- Job: carries a robot's upper body, about 6 kg, on its waist pitch servo, and ends the forward and backward lean. Datum: the pitch axis.
- Below: a flat plate 48 mm under the axis, with eight M2.5 threads on a 22 mm circle round an M5 bolt.
- Servo: horn and idler faces 26 mm either side of the middle, each 28 across, with eight M2.5 threads on a 22 mm circle and a central boss of about 10 mm.
- A polyurethane ring, 14 in diameter, leans with the body. Upright, its centre is 24 mm behind and 7 above the axis. It spans 23 to 31 mm from the middle, on the idler's side, which is the robot's left.
- The ring must be caught at 20 degrees of lean each way.
- Loads: 8.4 N m from the horn; 340 N from the ring.
- Indoors; 2 a year.

The servo needs a hold on both faces and a flat foot, which is a U. I cut it from 3 mm 5052 and bend it twice, with 52 mm between the cheeks. The cheeks are 28 wide, like the horn. At stall the foot beside the cheek is twisted: 8,400 / (0.31 x 28 x 3²) = 108 MPa of shear, near yield, if the plate gives no support.

The ring's span covers the idler cheek, which lies 26 to 29 mm out. So the stops can be two catches in that cheek's own outline, with no further piece. Each face runs parallel to the ring's radial line at 20 degrees of lean and 7 mm beside it, so the ring meets it squarely. The faces reach just past the ring's centre.

Bending shifts holes, so the horn patterns are drilled afterwards, in line through both cheeks. Their centre holes are 10.2 for the bosses; the foot's is 5.5 for the bolt.

The part in CadQuery (millimetres):

```python
"""Lower waist fork. Two catches on the back of the idler's cheek meet the pitch buffer, one at each end of its swing."""

import math
import cadquery as cq

T = 3  # frame sheet; all sheet is bent at a radius of its thickness
CLEAR25 = 2.7
CLEAR5 = 5.5
BIG = {"half": 23, "tail": 52.1}  # MX-106R
SIDE_Y = (4, -18, -40)
HORN_UP = 3
HORN_PCD = 22
HORN_HOLES = 8
PILOT_HOLE = 10.2
BIG_HORN = BIG["half"] + HORN_UP
WAIST_FORK_W = 28
LOWER_REACH = 48
CLIP_IN = 20.2
CLIP_WEB = 4.5
RAIL_H = 3.2
WAIST_LEAN = 20  # in pitch and in roll; buffers catch the chest there when the servos let go
PITCH_POST = (-sum(SIDE_Y[:2]) / 2, (CLIP_WEB + RAIL_H) / 2)
PITCH_BUFFER_D = 14
CATCH = ((0, 0), (29, 0), (29, 6), (10, 12), (-9, 3))  # along the face that meets the buffer, and behind it
PITCH_POST_RISE = math.degrees(math.atan2(PITCH_POST[0], CLIP_IN + PITCH_POST[1]))


def horn_holes(centre, at, depth, both=False, d=CLEAR25):
    """The Robotis horn pattern: eight M2.5 on a circle of 22, round a centre hole."""
    ring = at.polarArray(HORN_PCD / 2, 0, 360, HORN_HOLES).circle(d / 2).extrude(depth, both=both)
    return ring.union(cq.Workplane(at.plane).circle(centre / 2).extrude(depth, both=both))


def u_section(low, high, web, tip, t=T):
    """A strip bent twice: outer faces of the cheeks at low and high, outer face of the web at web, cheeks ending at tip."""
    bend = web - 2 * t
    return (
        cq.Workplane("YZ")
        .moveTo(tip, low)
        .lineTo(bend, low)
        .tangentArcPoint((web, low + 2 * t), relative=False)
        .lineTo(web, high - 2 * t)
        .tangentArcPoint((bend, high), relative=False)
        .lineTo(tip, high)
        .lineTo(tip, high - t)
        .lineTo(bend, high - t)
        .tangentArcPoint((web - t, high - 2 * t), relative=False)
        .lineTo(web - t, low + 2 * t)
        .tangentArcPoint((bend, low + t), relative=False)
        .lineTo(tip, low + t)
        .close()
    )


def tongue(width, reach, height):
    """A strip from y = reach that ends round about the origin."""
    return (
        cq.Workplane("XY")
        .box(width, reach, height, centered=(True, False, True))
        .union(cq.Workplane("XY").circle(width / 2).extrude(height / 2, both=True))
    )


def fork(span, reach, width, horn_hole, web_hole, t=T):
    """A U that straddles a servo: the axis is z, the horn cheek is on top, the web lies at +y."""
    return (
        u_section(-span / 2 - t, span / 2 + t, reach, -width / 2, t)
        .extrude(width / 2, both=True)
        .intersect(tongue(width, reach, 2 * span))
        .cut(horn_holes(horn_hole, cq.Workplane("XY"), span / 2 + 2 * t, both=True))
        .cut(horn_holes(web_hole, cq.Workplane("XZ", origin=(0, reach, 0)), 2 * t))
    )


bracket = fork(2 * BIG_HORN, LOWER_REACH, WAIST_FORK_W, PILOT_HOLE, CLEAR5)
for side in (-1, 1):
    catch = (
        cq.Workplane("XY", origin=(0, 0, -BIG_HORN - T))
        .polyline([(along, side * (PITCH_BUFFER_D / 2 + back)) for along, back in CATCH])
        .close()
        .extrude(T)
        .edges("|Z")
        .fillet(2)
        .rotate((0, 0, 0), (0, 0, 1), side * WAIST_LEAN - PITCH_POST_RISE)
        .cut(cq.Workplane("XY").circle(WAIST_FORK_W / 2).extrude(2 * BIG_HORN, both=True))
    )
    bracket = bracket.union(catch)

result = bracket
```
